We need 300 gear wheels a year for the drive that rolls a robot's forearm. Each sits on a hollow steel shaft, Ø50.015, against a flange of Ø88 with six M6 threads on Ø71, 12 mm deep. From that flange's face, a ball bearing begins at 17 mm; its inner ring is Ø55.3 outside, its outer ring Ø59.7 inside, and the wheel must keep the inner ring in place. The fixed housing round the bearing also begins at 17 mm. The driving pinion has 35 teeth, module 1.5, 20°, on an axis 87 mm away, with teeth from 1 mm before the face to 16 mm beyond it. It brings 14.4 N m at peak. The wheel turns at up to 1253 rpm in grease.

A centre distance of 87 mm at module 1.5 makes 116 teeth in all, so the wheel has 81. They are 14 mm wide and stay inside the pinion's width. The peak force is 14.4 / 0.02625 = 549 N, about 70 MPa at the pinion's roots. I use 42CrMo4, hobbed and then induction-hardened for wear.

Six M6 screws clamp the disc to the flange. At 16 kN each, friction holds 6 x 16 kN x 0.15 x 35.5 mm = 511 N m against the wheel's 33 N m, so no key is needed. Their heads are sunk 7 mm and clear the bearing's housing.

On that side a Ø55 hub stands 3 mm proud and meets the bearing's inner ring only. The bore is Ø50.04, a free fit that centres the wheel.

The part in CadQuery (millimetres):

```python
"""J4 wheel. The face of the shaft's flange lies at z = -101, and the bearing lies beyond the wheel, toward -z."""

import math
import cadquery as cq

LEAD_IN = 0.5
SUN = 50
FACE, PCD, N, GRIP = -101, 71, 6, 7
WHEEL_PLAY = 0.04  # the bought shafts are oversize for their bearings, so the wheels' bores take the play
BACKLASH = 0.04
MODULE, Z = 1.5, 81
TEETH = (-115, -101)
HUB, HUB_END = 55, -118
CLEARANCE = 6.6  # M6
COUNTERBORE = 11


def polar(r, angle):
    return r * math.cos(math.radians(angle)), r * math.sin(math.radians(angle))


def toothed():
    """A disc with involute teeth, 20 degrees, one of them on +x."""
    pitch_r, angle = MODULE * Z / 2, math.radians(20)
    base, tip, root = pitch_r * math.cos(angle), pitch_r + MODULE, pitch_r - 1.25 * MODULE

    def half(r):
        here = math.acos(min(1, base / r))
        return math.degrees((math.pi * MODULE / 2 - BACKLASH) / (2 * pitch_r) + math.tan(angle) - angle - math.tan(here) + here)

    middle = (root + tip) / 2
    profile = cq.Workplane("XY", origin=(0, 0, TEETH[0])).moveTo(*polar(root, -half(root)))
    for k in range(Z):
        at = 360 * k / Z
        profile = (
            profile
            .threePointArc(polar(middle, at - half(middle)), polar(tip, at - half(tip)))
            .threePointArc(polar(tip, at), polar(tip, at + half(tip)))
            .threePointArc(polar(middle, at + half(middle)), polar(root, at + half(root)))
            .threePointArc(polar(root, at + 180 / Z), polar(root, at + 360 / Z - half(root)))
        )
    return profile.close().extrude(TEETH[1] - TEETH[0])


def through_bore(d, low, high):
    r = d / 2
    return (
        cq.Workplane("XZ")
        .polyline([(0, low), (r + LEAD_IN, low), (r, low + LEAD_IN), (r, high - LEAD_IN), (r + LEAD_IN, high), (0, high)])
        .close()
        .revolve(360, (0, 0, 0), (0, 1, 0))
    )


# The hub bears on the inner ring of the bearing behind it.
hub = cq.Workplane("XY", origin=(0, 0, HUB_END)).circle(HUB / 2).extrude(TEETH[0] - HUB_END)
wheel = toothed().union(hub).cut(through_bore(SUN + WHEEL_PLAY, HUB_END, TEETH[1]))

# The screws' heads are sunk from the hub's side.
back = cq.Workplane(cq.Plane(origin=(0, 0, TEETH[0]), xDir=(1, 0, 0), normal=(0, 0, -1)))
result = (
    wheel.copyWorkplane(back)
    .polarArray(PCD / 2, 180 / N, 360, N)
    .cboreHole(CLEARANCE, COUNTERBORE, FACE - GRIP - TEETH[0])
)
```
